Car window switches need a small follower between a coil spring in a tilting cap and a metal contact plate.

- Bore in the cap: 3.25 mm at its mouth, narrowing inward by 0.6° a side. The follower slides in it.
- Taking the nose's centre of curvature as datum, the bore's mouth is 2.2 mm above it at rest and the spring's end coil sits 9 mm above it.
- Spring: 2.6 mm outside, 0.4 wire. It must hold the follower when the cap is turned over.
- Plate: silver-plated brass, greased, bent to a valley. Its slopes meet the follower at up to 35° off square, and only a rounded nose may touch them.
- Force: up to 6.3 N, for 50,000 operations.
- Climate: -40 to +85 °C.
- Nine go into each switch, which makes 900,000 a year.

Sliding on greased metal for 50,000 operations calls for acetal, which has low friction and wears slowly.

The nose has a radius of 0.7 mm, small enough to settle in the valley. Behind it the body widens as a cone with sides 30° from the axis, that is 60° off square. The slopes meet it at 35° at most, so the nose touches them and the cone doesn't.

The body is 3.0 mm at its shoulder and tapers by 0.6° like the bore, which keeps the 0.25 mm of play even along it. That play is needed for moulded parts, but it lets the cap rest slightly off centre.

On top stands a spigot 1.5 mm long, tapering from 1.88 to 1.48 mm. The spring is 1.8 mm inside, so its end coil slips on and then grips.

The piece is moulded along its axis and parted at the shoulder, so no seam crosses the nose.

The part in FreeCAD (millimetres):

```python
"""Plunger."""

import FreeCAD as App
import Part
from FreeCAD import Vector
from math import cos, radians, sin, tan

DRAFT = 0.6
PLUNGER_D, PLUNGER_L, NOSE_R, NOSE_CONE = 3, 9, 0.7, 30  # length from the nose's centre
SPRING_D, SPRING_WIRE = 2.6, 0.4
SEAT_L, SEAT_LEAD, GRIP = 1.5, 0.2, 0.08  # tapers in the bore and on the plunger grip the spring's end coils, so that nothing drops out


def slope(angle):
    return tan(radians(angle))


def nose(angle):
    return Vector(NOSE_R * cos(radians(angle)), 0, NOSE_R * sin(radians(angle)))


SHOULDER_Z = (PLUNGER_D / 2 - NOSE_R / cos(radians(NOSE_CONE))) / slope(NOSE_CONE)  # where the nose's cone ends

top, spigot = PLUNGER_D / 2 - (PLUNGER_L - SHOULDER_Z) * slope(DRAFT), (SPRING_D + GRIP) / 2 - SPRING_WIRE  # tapered like its bore
tip = Vector(0, 0, -NOSE_R)
arc = Part.Arc(tip, nose(-(90 + NOSE_CONE) / 2), nose(-NOSE_CONE)).toShape()
sides = Part.makePolygon([
    nose(-NOSE_CONE),
    Vector(PLUNGER_D / 2, 0, SHOULDER_Z),
    Vector(top, 0, PLUNGER_L),
    Vector(spigot, 0, PLUNGER_L),
    Vector(spigot - SEAT_LEAD, 0, PLUNGER_L + SEAT_L),
    Vector(0, 0, PLUNGER_L + SEAT_L),
    tip,
])
profile = Part.Face(Part.Wire([arc] + sides.Edges))
plunger = profile.revolve(Vector(0, 0, 0), Vector(0, 0, 1), 360)

result = plunger
Part.show(result)
```
